- Closes the top and sides of a fanless switch, and is part of its radio screen. It is lowered on a little to the rear, then slides forward.
- Datum: centre of the case's underside; x across, y forward, z up. Outside limits: x ±220, y -110, z 0 to 44.
- Base walls: outer faces x ±218.6 with bare dimples 0.4 high; rear wall y -109.
- Front panel: flanges end at y 97. Under the top one, a gap from z 41.6 to 43 takes the cover's front edge, as far as y 108. Five weld pads cross the gap, 14.8 x 7.8, at x 0, ±84, ±168, y 103.1.
- Countersunk M3 screws, 5 mm heads: rear (x ±119.5, z 36.6); sides (y -100 and 89, z 22).
- Rack screws M3, sides (y,z): (89,9) (89,35) (74,22).
- Air passes windows 154 x 30 at y -14, z 21; holes under 5 mm.
- 50 N on the middle of the top; leads lie 5 mm below the sheet, 85 mm from the middle.
- 30,000 a year.

The 50 N load sets the sheet. Galvanised steel of 1.0 mm sinks 2.1 mm as a plate on four edges; 0.8 mm would sink 4.1 mm, which leaves little of the 5 mm if the edges give too or the hand lands nearer the leads.

A progressive die forms the rear lips and front tongue, and the sides are folded on a brake. The finish is powder, with screw seats, dimples and the places that the base's dimples touch left bare.

The tongue is 430 mm wide and steps down 1.4 mm, so it slides under the panel's flange and rests on the lower face of the gap. Six dimples fill the 0.4 mm left above it and earth it. Five notches, 17 x 8 mm, clear the weld pads.

At the rear, lips 5.5 mm wide meet the base wall, and two 9 mm tabs reach down to the screws. Each side has 228 hexagonal holes, 3.5 mm across flats, inside the outline of the window behind.

CAD program (CadQuery, mm):

```python
"""Cover."""

from math import cos, radians, sin, tan
import cadquery as cq

WIDTH, DEPTH, HEIGHT = 440, 220, 44
SHEET = 1
BEND_R = 1
RELIEF = 1.5
SEAM = 0.2
LAP, DIMPLE_D = 0.4, 4  # play where sheets slide on each other; bare dimples as high bridge it and earth the cover
CORNER = SHEET + BEND_R
SIDE, FRONT, REAR, MID = WIDTH / 2, DEPTH / 2, -DEPTH / 2, HEIGHT / 2
RETURN = 13  # depth of the panel's flanges
SEAM_Y = FRONT - RETURN
JOGGLE, JOGGLE_Y, TONGUE_X, TONGUE_END = 30, SEAM_Y - 2.4, 215, FRONT - 3  # stepped tongues inside the panel
LEDGE_PITCH, NOTCH = 84, (17, 8)  # pitch of the panel's weld pads, and the notches in the tongue that clear them
NOTCHES = [(k * LEDGE_PITCH, TONGUE_END - NOTCH[1]) for k in range(-2, 3)]
TONGUE_DIMPLES = [((k + 0.5) * LEDGE_PITCH, TONGUE_END - DIMPLE_D) for k in range(-3, 3)]
LIP, TAB_W, TAB_Z, TAB_R = 5.5, 9, 32.5, 1.5
LIP_X, LIP_Z, MITRE = SIDE - CORNER - SEAM, HEIGHT - CORNER - SEAM, LIP - CORNER
VENT_AF, VENT_PITCH, VENT_RISE, VENT_ROWS = 3.5, 4.6, 4, 7
SIDE_VENT = (-14, 21, 33)
REAR_SCREWS = [(x, 36.6) for x in (-119.5, 119.5)]
SIDE_SCREWS = [(y, MID) for y in (-100, 89)]
RACK_HOLES = [(89, MID - 13), (89, MID + 13), (74, MID)]  # M3
CLEAR_M3 = 3.6
HEAD_D = 5


def vent_holes(middle, height, count):
    return [(middle + (k - (count - 1 - row % 2) / 2) * VENT_PITCH, height + (row - (VENT_ROWS - 1) / 2) * VENT_RISE)
            for row in range(VENT_ROWS) for k in range(count - row % 2)]


def dimples(z):
    """They stand on z; their hollows are the same shape, one thickness lower."""
    form = cq.Solid.makeCone(DIMPLE_D / 2 + LAP, DIMPLE_D / 2, LAP)
    return (
        cq.Workplane("XY", origin=(0, 0, z))
        .pushPoints(TONGUE_DIMPLES)
        .eachpoint(lambda loc: form.moved(loc), True)
    )


end, tongue = SEAM_Y - LAP, HEIGHT - SHEET - LAP

# top and sides
cover = (
    cq.Workplane("XZ", origin=(0, end, 0))
    .moveTo(-SIDE, 0)
    .lineTo(-SIDE, HEIGHT - CORNER)
    .tangentArcPoint((CORNER - SIDE, HEIGHT), relative=False)
    .lineTo(SIDE - CORNER, HEIGHT)
    .tangentArcPoint((SIDE, HEIGHT - CORNER), relative=False)
    .lineTo(SIDE, 0)
    .lineTo(SIDE - SHEET, 0)
    .lineTo(SIDE - SHEET, HEIGHT - CORNER)
    .tangentArcPoint((SIDE - CORNER, HEIGHT - SHEET), relative=False)
    .lineTo(CORNER - SIDE, HEIGHT - SHEET)
    .tangentArcPoint((SHEET - SIDE, HEIGHT - CORNER), relative=False)
    .lineTo(SHEET - SIDE, 0)
    .close()
    .extrude(end - REAR - CORNER)
)

# reliefs beside the tongue
cover = cover.cut(
    cq.Workplane("XY", origin=(0, JOGGLE_Y - RELIEF, HEIGHT - SHEET))
    .box(2 * (TONGUE_X + RELIEF), RETURN, SHEET, centered=(True, False, False))
)

# stepped tongue
slope = radians(JOGGLE)
step_end = JOGGLE_Y + (2 * BEND_R + SHEET) * tan(slope / 2) + (HEIGHT - tongue) / tan(slope)
z1, z2 = HEIGHT - CORNER, tongue + BEND_R  # centres of the two bends
stepped = (
    cq.Workplane("YZ", origin=(-TONGUE_X, 0, 0))
    .moveTo(0, HEIGHT)
    .lineTo(JOGGLE_Y, HEIGHT)
    .tangentArcPoint((JOGGLE_Y + CORNER * sin(slope), z1 + CORNER * cos(slope)), relative=False)
    .lineTo(step_end - BEND_R * sin(slope), z2 - BEND_R * cos(slope))
    .tangentArcPoint((step_end, tongue), relative=False)
    .lineTo(TONGUE_END, tongue)
    .lineTo(TONGUE_END, tongue - SHEET)
    .lineTo(step_end, tongue - SHEET)
    .tangentArcPoint((step_end - CORNER * sin(slope), z2 - CORNER * cos(slope)), relative=False)
    .lineTo(JOGGLE_Y + BEND_R * sin(slope), z1 + BEND_R * cos(slope))
    .tangentArcPoint((JOGGLE_Y, HEIGHT - SHEET), relative=False)
    .lineTo(0, HEIGHT - SHEET)
    .close()
    .extrude(2 * TONGUE_X)
)
notches = cq.Workplane("XY").pushPoints(NOTCHES).box(*NOTCH, HEIGHT, centered=(True, False, False))
cover = cover.union(stepped).cut(notches).union(dimples(tongue)).cut(dimples(tongue - SHEET))

# mitred top lip with two screw tabs
top_lip = (
    cq.Workplane("YZ", origin=(-LIP_X, 0, 0))
    .moveTo(REAR + LIP, HEIGHT)
    .lineTo(REAR + CORNER, HEIGHT)
    .tangentArcPoint((REAR, HEIGHT - CORNER), relative=False)
    .lineTo(REAR, HEIGHT - LIP)
    .lineTo(REAR + SHEET, HEIGHT - LIP)
    .lineTo(REAR + SHEET, HEIGHT - CORNER)
    .tangentArcPoint((REAR + CORNER, HEIGHT - SHEET), relative=False)
    .lineTo(REAR + LIP, HEIGHT - SHEET)
    .close()
    .extrude(2 * LIP_X)
)
for s in (-1, 1):
    top_lip = top_lip.cut(
        cq.Workplane("XZ", origin=(0, REAR, 0))
        .polyline([(s * LIP_X, HEIGHT - CORNER), (s * LIP_X, HEIGHT - LIP), (s * (LIP_X - MITRE), HEIGHT - LIP)])
        .close()
        .extrude(-SHEET)
    )
tabs = (
    cq.Workplane("XZ", origin=(0, REAR, 0))
    .pushPoints([(x, (TAB_Z + HEIGHT - CORNER) / 2) for x, _ in REAR_SCREWS])
    .rect(TAB_W, HEIGHT - CORNER - TAB_Z)
    .extrude(-SHEET)
    .edges("|Y")
    .fillet(TAB_R)
)
cover = cover.union(top_lip).union(tabs)

# side lips
side_lip = (
    cq.Workplane("XY")
    .moveTo(SIDE - LIP, REAR)
    .lineTo(SIDE - CORNER, REAR)
    .tangentArcPoint((SIDE, REAR + CORNER), relative=False)
    .lineTo(SIDE, REAR + LIP)
    .lineTo(SIDE - SHEET, REAR + LIP)
    .lineTo(SIDE - SHEET, REAR + CORNER)
    .tangentArcPoint((SIDE - CORNER, REAR + SHEET), relative=False)
    .lineTo(SIDE - LIP, REAR + SHEET)
    .close()
    .extrude(LIP_Z)
    .cut(
        cq.Workplane("XZ", origin=(0, REAR, 0))
        .polyline([(SIDE - CORNER, LIP_Z), (SIDE - LIP, LIP_Z), (SIDE - LIP, LIP_Z - MITRE)])
        .close()
        .extrude(-SHEET)
    )
)
cover = cover.union(side_lip).union(side_lip.mirror("YZ"))

# countersunk seats of the case screws
cover = (
    cover.copyWorkplane(cq.Workplane("XZ", origin=(0, REAR, 0)))
    .pushPoints(REAR_SCREWS)
    .cskHole(CLEAR_M3, HEAD_D, 90, depth=SHEET)
    .copyWorkplane(cq.Workplane("YZ", origin=(SIDE, 0, 0)))
    .pushPoints(SIDE_SCREWS)
    .cskHole(CLEAR_M3, HEAD_D, 90, depth=SHEET)
    .copyWorkplane(cq.Workplane("ZY", origin=(-SIDE, 0, 0)))
    .pushPoints([(z, y) for y, z in SIDE_SCREWS])
    .cskHole(CLEAR_M3, HEAD_D, 90, depth=SHEET)
)

# honeycomb vents and rack holes through both sides
side_holes = (
    cq.Workplane("YZ", origin=(-WIDTH, 0, 0))
    .pushPoints([cq.Location((y, z, 0), (0, 0, 1), 30) for y, z in vent_holes(*SIDE_VENT)])
    .polygon(6, VENT_AF / cos(radians(30)))
    .extrude(2 * WIDTH, clean=False)
)
rack_holes = (
    cq.Workplane("YZ", origin=(-WIDTH, 0, 0))
    .pushPoints(RACK_HOLES)
    .circle(CLEAR_M3 / 2)
    .extrude(2 * WIDTH)
)
cover = cover.cut(rack_holes).cut(side_holes, clean=False)

result = cover
```
